The mowing deck of our orchard robot hangs on two trailing arms, one each side. I need the part that joins an arm to the deck, and I'd like one drawing to serve both sides: the right one will be turned half round.

From the deck's cross centre line, on its top face, in mm: the arm's pin is 166 aft and 39 up. Its 16 shoulder stands on an upright face that looks inboard; an M12 thread goes through and takes a nut behind, which must be reachable with a socket. The deck is 3 thick. Outboard of the upright face there are 62 before the deck's seam.

Loads at one pin: the whole deck's weight, 970 N; 2.1 kN fore and aft, 8 off the upright face on the left and up to 17 on the right, where the arm floats; on the left also 470 N sideways when a turn drags the deck. Wet clippings everywhere. 120 a year.

An upright face on a flat deck is an angle, so I fold one from 6 mm S235. The foot is 250 mm long, reaches 54 mm outboard and takes three M8 screws 100 mm apart.

The upright runs on past the foot at both ends, to 186 mm either side of the centre. That puts the pin 41 mm beyond the foot, so nothing stands in front of the nut. Each end has its own 12.2 mm hole. One is used on the left, the other on the right.

Bending across the sheet sets the thickness. At its root the ear has 39 × 6² / 6 = 234 mm³. On the left, 470 N × 41 mm and 2.1 kN × 11 mm add up to 181 MPa; on the right, 2.1 kN × 20 mm gives 179. The weight adds 26 on edge, so 6 mm S235 holds with little to spare.

A 10 mm bend radius suits the 6 mm plate. The ears clear the deck by 20 mm.

The part in FreeCAD (millimetres):

```python
"""Deck hanger."""

import math
import FreeCAD as App
import Part
from FreeCAD import Vector

LUG_T = 6
DECK_Y = 678
DECK_Z = 200
LINK_PIN = (844, 239)
HANGER_SCREWS, HANGER_FOOT = (-100, 0, 100), 30
CLEAR = {3: 3.4, 4: 4.5, 5: 5.5, 6: 6.6, 8: 9, 10: 11, 12: 13.5, 16: 17.5}


def folded_strip(length, height, width, t, bend):
    """An L-shaped strip along y, with its outer faces on x = 0 and z = 0 and the inner radius bend."""
    root = t + bend

    def on_bend(r):
        return Vector(root - r * math.cos(math.pi / 4), -width / 2, root - r * math.sin(math.pi / 4))

    points = [(length, 0), (root, 0), (0, root), (0, height), (t, height), (t, root), (root, t), (length, t)]
    a, b, c, d, e, f, g, h = [Vector(x, -width / 2, z) for x, z in points]
    edges = [
        Part.LineSegment(a, b).toShape(),
        Part.Arc(b, on_bend(root), c).toShape(),
        Part.LineSegment(c, d).toShape(),
        Part.LineSegment(d, e).toShape(),
        Part.LineSegment(e, f).toShape(),
        Part.Arc(f, on_bend(bend), g).toShape(),
        Part.LineSegment(g, h).toShape(),
        Part.LineSegment(h, a).toShape(),
    ]
    return Part.Face(Part.Wire(edges)).extrude(Vector(0, width, 0))


def make_deck_hanger():
    half, rise, bend = LINK_PIN[0] - DECK_Y, LINK_PIN[1] - DECK_Z, 10
    foot, top, root = HANGER_SCREWS[-1] + 25, rise + 20, LUG_T + bend
    length, bottom = HANGER_FOOT + 24, root + 4

    strip = folded_strip(length, bottom, 2 * foot, LUG_T, bend)
    corners = [e for e in strip.Edges
               if abs(e.CenterOfMass.x - length) < 0.01 and abs(e.CenterOfMass.z - LUG_T / 2) < 0.01]
    strip = strip.makeFillet(6, corners)

    # a hole at each end, so that it serves either side
    upright = Part.makeBox(LUG_T, 2 * (half + 20), top - bottom, Vector(0, -half - 20, bottom))
    for z, r in ((bottom, 12), (top, 14)):
        corners = [e for e in upright.Edges
                   if abs(e.CenterOfMass.x - LUG_T / 2) < 0.01 and abs(e.CenterOfMass.z - z) < 0.01]
        upright = upright.makeFillet(r, corners)

    part = strip.fuse(upright).removeSplitter()
    holes = [Part.makeCylinder(CLEAR[8] / 2, LUG_T + 2, Vector(HANGER_FOOT + 6, y, -1)) for y in HANGER_SCREWS]
    holes += [Part.makeCylinder(12.2 / 2, LUG_T + 2, Vector(-1, k * half, rise), Vector(1, 0, 0)) for k in (-1, 1)]
    return part.cut(holes)


result = make_deck_hanger()
Part.show(result)
```
